Lid of a mist robot's flat tank, carrying filler and atomiser. x forward, y left, z up from floor, mm.
- ABS tray: rim z20.2 with a 0.4 energy director up to z20.6, wall 1.6, radius 105.5 (101.5 ahead of x50), plus radius 13.5 about (94.2,0). Cut away: x<−45 at y<0; x<−80 at y>0; x<10.2 for −32.2<y<51.7; radius 29 about (−14,0); x>50 beyond |y|50.5; x>38.4 beyond |y|85.5; radius 6.1 about (14.5,±103).
- Tray's props, as high as its rim and welded to the lid likewise: 1.3 along x, 12 along y, at (45.3,0) and (76.7,0).
- Posts z20.6: (73,±54.5), (−49,47.7), (−49,−48).
- Filler collar (61,0): bore 22, end z30; sponge 30.2×22×4, squeezed 1.3.
- Full level z20, visible.
- Atomiser ring 20×3 at (94.2,0), sealed at z19.3 with 40 N; lead tab 3 wide toward −135°.
- Cup above: 21.6 across, foot z21.8, screws (94.2,±14.2).
- Wick tube below: 11.2 across, top z18.6.
- Dome's underside: 22° forward slope through (107.7,z22.3).
- Three wire pairs cross.
- 50,000 yearly.

The tray is ABS, so an ABS lid can be welded to it ultrasonically, which seals the long rim without gasket or screws. The lid is injection moulded, a 1.6 mm plate with the tray's outline and four ears on the posts. A tongue 1.5 mm deep sits inside the tray's wall; it locates the lid and keeps weld flash out of the liquid.

The filler's neck rises to z 27.3, where 4 mm of sponge is left 2.7 mm, with a rim to centre it. Its foot dips to z 20. When the liquid gets there, the air under the lid is trapped and only the neck fills, up to a 17 mm step that the user sees.

The atomiser's ring sits on a bead 1.4 mm wide and 0.4 mm high. On so narrow a track 40 N gives 0.6 MPa, enough to seal soft silicone. A trench takes the lead tab, and the hole below guides the wick tube. The nose is trimmed to the dome's slope, and four small forks hold the wires.

CAD program (CadQuery, mm):

```python
"""Tank lid."""

import math
import cadquery as cq

RADIUS = 115
RIB = 1.5
DRAFT = 0.6
FILL_X, FILL_D, COLLAR_Z = 61, 22, 30  # bore under the cap, and the lower end of its collar
GASKET_T, GASKET_D, GASKET_SQUEEZE = 4, 30.2, 1.3  # sponge, squeezed 25 to 40 % over the mouldings' tolerances, with about 10 N
NECK_SEAT = COLLAR_Z - GASKET_T + GASKET_SQUEEZE
NOZZLE_TILT = 22
DISC_X, DISC_Z, DISC_TURN = 94.2, 20.5, 45  # underside of the mesh plate; how far its leads are turned from straight back
DISC_RING_D = 20
DISC_TAB_W = 3
DISC_SEAT, CUP_FOOT = 19.3, 21.8  # the ring is squeezed between these
SEAT_BEAD_D, SEAT_BEAD_W, SEAT_BEAD_H = 16.2, 1.4, 0.4  # so narrow a bead seals with about 40 N, which puts under 10 MPa on the cup's ears
CUP_D = 21.6
CUP_SCREW_Y = 14.2
CUP_SCREWS = ((DISC_X, CUP_SCREW_Y), (DISC_X, -CUP_SCREW_Y))  # in line with the ring's middle, so that the cup presses evenly
HOLDER_D = 11.2
TANK_R, TANK_NOSE_R, TANK_WALL, TANK_RIM = 105.5, 101.5, 1.6, 20.6
TANK_BACKS = (-45, -80)  # right and left of the drive
LID_TOP = TANK_RIM + TANK_WALL
FILL_LEVEL, MARK_D, MARK_T = 20, 17, 1  # 190 ml, under the mesh: the filler's neck dips to this level and ends in a step, the mark to fill to
BAY_FRONT, BAY_SIDES, BAY_R = 10.2, (-32.2, 51.7), 29  # room for the drive
NOTCHES, BULGE_R = ((50, 50.5), (38.4, 85.5)), 13.5  # room for the support wheels and the light boards' posts; wall round the mist head
TANK_SCREWS = {(73, 54.5): -90, (73, -54.5): 90, (-49, 47.7): 90, (-49, -48): 0}  # place: the way from its ear to the tank
LID_CLIPS = {"disc": ((-10, -39), (62, -24)), "right light": ((-10, -57),), "left light": ((-10, 58),)}
PILOT, PILOT_DEPTH, CLEAR_D, BOSS_D = 2.1, 7.5, 2.9, 5.8
TOWER_R = 104
TOWER_D = 9.2
TOWERS = {35.5: 15.5, 82: 21, 157: 21}  # angle to each side: height at which dome and base meet
DRIVE_X = -14


def turned(place, angle):
    x, y = place
    c, s = math.cos(math.radians(angle)), math.sin(math.radians(angle))
    return x * c - y * s, x * s + y * c


def level(z):
    return cq.Workplane("XY", origin=(0, 0, z))


def turned_part(place, profile):
    """Revolves a profile of (radius, height) points about the upright axis at place."""
    return cq.Workplane("XZ", origin=(*place, 0)).polyline(profile).close().revolve(360, (0, 0), (0, 1))


def post(place, z0, z1, d, draft=DRAFT):
    """A drafted round boss or hole: d across at z0, narrowing toward z1."""
    end_r = d / 2 - abs(z1 - z0) * math.tan(math.radians(draft))
    return turned_part(place, [(0, z0), (d / 2, z0), (end_r, z1), (0, z1)])


def pin_hole(place, mouth, end, d=PILOT, lead=0.3):
    """A straight hole with a lead-in at its mouth."""
    lead_end = mouth + math.copysign(lead, end - mouth)
    return turned_part(place, [(0, mouth), (d / 2 + lead, mouth), (d / 2, lead_end), (d / 2, end), (0, end)])


def lead_forks(places, z, gap):
    """Each grips a pair of wires that runs along x."""
    prongs = [(x, y + side * (gap + 1.2) / 2) for x, y in places for side in (1, -1)]
    return level(z).pushPoints(prongs).rect(4, 1.2).extrude(2.8)


def tower_places():
    return [turned((TOWER_R, 0), side * angle) for angle in TOWERS for side in (1, -1)]


def tank_outline(inset=0.0):
    plan = (
        cq.Sketch()
        .circle(TANK_R - inset)  # the sides reach further out, where the dome is higher
        .push([(NOTCHES[0][0] + RADIUS / 2, 0)])
        .rect(RADIUS, 2 * RADIUS, mode="s")
        .reset()
        .circle(TANK_NOSE_R - inset)
        .push([(DISC_X, 0)])
        .circle(BULGE_R - inset)
    )
    for back, side in zip(TANK_BACKS, (-1, 1)):
        plan = plan.push([(back + inset - RADIUS / 2, side * RADIUS / 2)]).rect(RADIUS, RADIUS, mode="s")
    plan = (
        plan.push([(BAY_FRONT + inset - RADIUS / 2, sum(BAY_SIDES) / 2)])
        .rect(RADIUS, BAY_SIDES[1] - BAY_SIDES[0] + 2 * inset, mode="s")
        .push([(DRIVE_X, 0)])
        .circle(BAY_R + inset, mode="s")
    )
    for x, y in NOTCHES:
        corners = [(x - inset + RADIUS / 2, side * (y - inset + RADIUS / 2)) for side in (1, -1)]
        plan = plan.push(corners).rect(RADIUS, RADIUS, mode="s")
    plan = plan.push(tower_places()[2:4]).circle(TOWER_D / 2 + 1.5 + inset, mode="s")
    return plan.reset().clean().vertices().fillet(2).reset()


disc, fill, seat = (DISC_X, 0), (FILL_X, 0), DISC_SEAT - SEAT_BEAD_H
leads = cq.Plane(origin=(*disc, DISC_Z - 0.1), xDir=(*turned((1, 0), DISC_TURN), 0), normal=(0, 0, 1))

lid = level(TANK_RIM).placeSketch(tank_outline()).extrude(TANK_WALL)
for (x, y), angle in TANK_SCREWS.items():  # ears
    dx, dy = turned((3, 0), angle)
    lid = lid.union(level(TANK_RIM).center(x + dx, y + dy).slot2D(6 + 7, 7, angle).extrude(TANK_WALL))

# The tongue locates the lid and keeps the weld's flash from the liquid
tongue = (
    level(TANK_RIM)
    .placeSketch(tank_outline(TANK_WALL + 0.1))
    .extrude(-1.5)
    .cut(level(TANK_RIM).placeSketch(tank_outline(TANK_WALL + 1.2)).extrude(-1.5))
    .cut(level(TANK_RIM).center(*disc).circle(BULGE_R + 6).extrude(-1.5))
)
lid = lid.union(tongue)

# The nose clears the dome
tilt = math.radians(NOZZLE_TILT)
nose = cq.Plane(
    origin=(DISC_X + BULGE_R, 0, LID_TOP - 0.6),
    xDir=(math.cos(tilt), 0, -math.sin(tilt)),
    normal=(math.sin(tilt), 0, math.cos(tilt)),
)
lid = lid.cut(cq.Workplane(nose).rect(40, 40).extrude(10))
for place in TANK_SCREWS:
    lid = lid.cut(pin_hole(place, LID_TOP, TANK_RIM, CLEAR_D, 0.2))

# Filler neck, with a rim that centres the gasket. Once the liquid reaches its foot, the air under the lid is trapped and only the neck fills
lid = (
    lid.union(post(fill, LID_TOP, NECK_SEAT + 1, GASKET_D + 2.9, draft=1))
    .cut(pin_hole(fill, NECK_SEAT + 1, NECK_SEAT, GASKET_D + 0.4, 0.2))
    .cut(post(fill, TANK_RIM, NECK_SEAT - TANK_WALL, GASKET_D - 0.4, draft=1))
    .union(post(fill, NECK_SEAT - TANK_WALL, FILL_LEVEL, FILL_D + 2 * RIB, draft=1))
    .cut(post(fill, NECK_SEAT, FILL_LEVEL + MARK_T, FILL_D, draft=1))
    .cut(pin_hole(fill, FILL_LEVEL + MARK_T, FILL_LEVEL, MARK_D, 0.2))
)

# Seat for the disc's ring, with a sealing bead, a trench for the leads and a guide for the wick holder
skirt_r, ear_r = DISC_RING_D / 2 + 1.6, BOSS_D / 2
ear_y = math.sqrt(skirt_r**2 - ear_r**2)  # where the ears' sides meet the round skirt
skirt = (
    cq.Workplane(cq.Plane(origin=(*disc, TANK_RIM), xDir=(1, 0, 0), normal=(0, 0, -1)))
    .moveTo(ear_r, ear_y)
    .lineTo(ear_r, CUP_SCREW_Y)
    .threePointArc((0, CUP_SCREW_Y + ear_r), (-ear_r, CUP_SCREW_Y))
    .lineTo(-ear_r, ear_y)
    .threePointArc((-skirt_r, 0), (-ear_r, -ear_y))
    .lineTo(-ear_r, -CUP_SCREW_Y)
    .threePointArc((0, -CUP_SCREW_Y - ear_r), (ear_r, -CUP_SCREW_Y))
    .lineTo(ear_r, -ear_y)
    .threePointArc((skirt_r, 0), (ear_r, ear_y))
    .close()
    .extrude(TANK_RIM - (seat - TANK_WALL), taper=2)
)
lid = lid.union(skirt)
lid = lid.union(
    cq.Workplane(leads)
    .workplane(offset=-RIB)
    .moveTo(-DISC_RING_D / 2 - 8 / 2, 0)
    .rect(8, DISC_TAB_W + 3.2)
    .extrude(RIB + 0.2)
)
for place in CUP_SCREWS:
    lid = lid.union(post(place, seat - TANK_WALL, LID_TOP - PILOT_DEPTH - 1.2, BOSS_D - 0.5))
    lid = lid.cut(pin_hole(place, LID_TOP, LID_TOP - PILOT_DEPTH))
lid = lid.cut(pin_hole(disc, LID_TOP, CUP_FOOT - 0.3, CUP_D + 0.3, 0.2))
lid = lid.cut(pin_hole(disc, CUP_FOOT - 0.3, seat, DISC_RING_D + 0.2, 0.2))
lid = lid.cut(
    cq.Workplane(leads)
    .moveTo(1 - DISC_RING_D / 2 - 7.5 / 2, 0)
    .rect(7.5, DISC_TAB_W + 0.3)
    .extrude(3)
)
lid = lid.union(
    level(seat)
    .center(*disc)
    .circle((SEAT_BEAD_D + SEAT_BEAD_W) / 2)
    .circle((SEAT_BEAD_D - SEAT_BEAD_W) / 2)
    .extrude(SEAT_BEAD_H)
)
lid = lid.cut(pin_hole(disc, seat - TANK_WALL, seat, HOLDER_D + 0.2, 0.6))

lid = lid.union(lead_forks([place for places in LID_CLIPS.values() for place in places], LID_TOP, 1.5))

result = lid
```
